An attendant steers a stair-climbing chair by two grips, left and right, each loaded with up to 250 N in any direction. Each is carried by this part, which plugs into the open top of a frame tube of 22 mm bore. An M6 bolt crosses that tube 50 mm below its mouth, square to the chair's length. Seen along the tube, the grip points backward and 32 degrees outward; it also rises 18 degrees from square to the tube. It takes a rubber sleeve for 21 mm, covering 70 mm, and next to it a clamped push button 14 mm long. It is handled all day, sometimes with wet gloves. We buy 400 a year.

Sleeve and button want a round bar of 21 to 22 mm, and the frame's bore is 22. One tube of 21.3 x 2 mm suits both, so the handle is a single bent piece.

The bend is 72 degrees at a radius of 32 mm. It starts just 3 mm above the frame tube's mouth, and leaves 85 mm straight for the 84 mm of sleeve and button. The other leg goes 66 mm into the frame tube, past the bolt.

The grip's end is about 119 mm from the mouth, so 250 N gives 30 N m, or 56 MPa. Mild steel S235 is enough.

Left and right differ only in the sweep. I drill two cross holes of 6.2 mm, turned 32 degrees either way, with 5.6 mm of wall between them on the outside and 3.3 mm at the bore. The bolt uses one or the other, so one piece serves both sides. It is powder coated.

CAD program (build123d, mm):

```python
"""Handle. Two cross holes, so that one handle serves left and right."""

from math import asin, atan2, cos, degrees, dist, radians, sin, tan
from build123d import *

def step(point, angle, along, across=0.0):
    """The point that lies so far along a direction, and so far to its left."""
    c, s = cos(radians(angle)), sin(radians(angle))
    return (point[0] + along * c - across * s, point[1] + along * s + across * c)


def bearing_to(a, b):
    return degrees(atan2(b[1] - a[1], b[0] - a[0]))


O = (0, 0)
BOLT_HOLE = 6.2
HEAD_TUBE_END = 196
HANDLE_BOLT = 146
HANDLE_D, HANDLE_WALL, HANDLE_BEND, HANDLE_ANGLE, HANDLE_SWEEP = 21.3, 2, 32, 72, 32
HANDLE_IN = 66
HANDLE_RISE = 26
HANDLE_REACH = 108
HANDLE = [(0, -HANDLE_IN), (0, HANDLE_RISE), step((0, HANDLE_RISE), 90 - HANDLE_ANGLE, HANDLE_REACH)]


def headings(circles):
    """The direction of each straight of a line that wraps circles (x, y, r): r > 0 turns left, r = 0 is a point."""
    return [bearing_to(a, b) + degrees(asin((a[2] - b[2]) / dist(a[:2], b[:2]))) for a, b in zip(circles, circles[1:])]


def wrapped(circles, closed=False, right=0.0):
    """Straights and arcs of that line, moved so far to its right."""
    ring = [*circles, *circles[:2]] if closed else circles
    ways, edges = headings(ring), []
    touch = lambda c, way: Vector(step(c, way, 0, -c[2] - right))
    for k in range(len(circles) - (not closed)):
        a, b, way = ring[k], ring[k + 1], ways[k]
        if (touch(a, way) - touch(b, way)).length > 1e-4:
            edges.append(Edge.make_line(touch(a, way), touch(b, way)))
        if b[2] and k + 1 < len(ways):
            turn = (ways[k + 1] - way) % (360 if b[2] > 0 else -360)
            edges.append(Edge.make_three_point_arc(touch(b, way), touch(b, way + turn / 2), touch(b, way + turn)))
    return edges


def corner(a, b, c, r):
    """The circle that rounds the corner at b."""
    turn = (bearing_to(b, c) - bearing_to(a, b) + 180) % 360 - 180
    return (*step(b, bearing_to(a, b), -r * tan(radians(abs(turn) / 2)), r * turn / abs(turn)), r * turn / abs(turn))


def bent_tube(points, d, wall, radius):
    with BuildPart() as tube:
        path = Wire(wrapped([(*points[0], 0), corner(*points, radius), (*points[2], 0)]))
        with BuildSketch(Plane(points[0], z_dir=step(O, bearing_to(*points[:2]), 1))):
            Circle(d / 2)
            Circle(d / 2 - wall, mode=Mode.SUBTRACT)
        sweep(path=path)
    return tube.part


HANDLE_HOLE = HEAD_TUBE_END - HANDLE_BOLT

with BuildPart() as handle:
    add(bent_tube(HANDLE, HANDLE_D, HANDLE_WALL, HANDLE_BEND))
    with Locations(*[Pos(0, -HANDLE_HOLE) * Rot(0, s * HANDLE_SWEEP, 0) for s in (-1, 1)]):
        Cylinder(BOLT_HOLE / 2, HANDLE_D + 2, mode=Mode.SUBTRACT)

result = handle.part
```
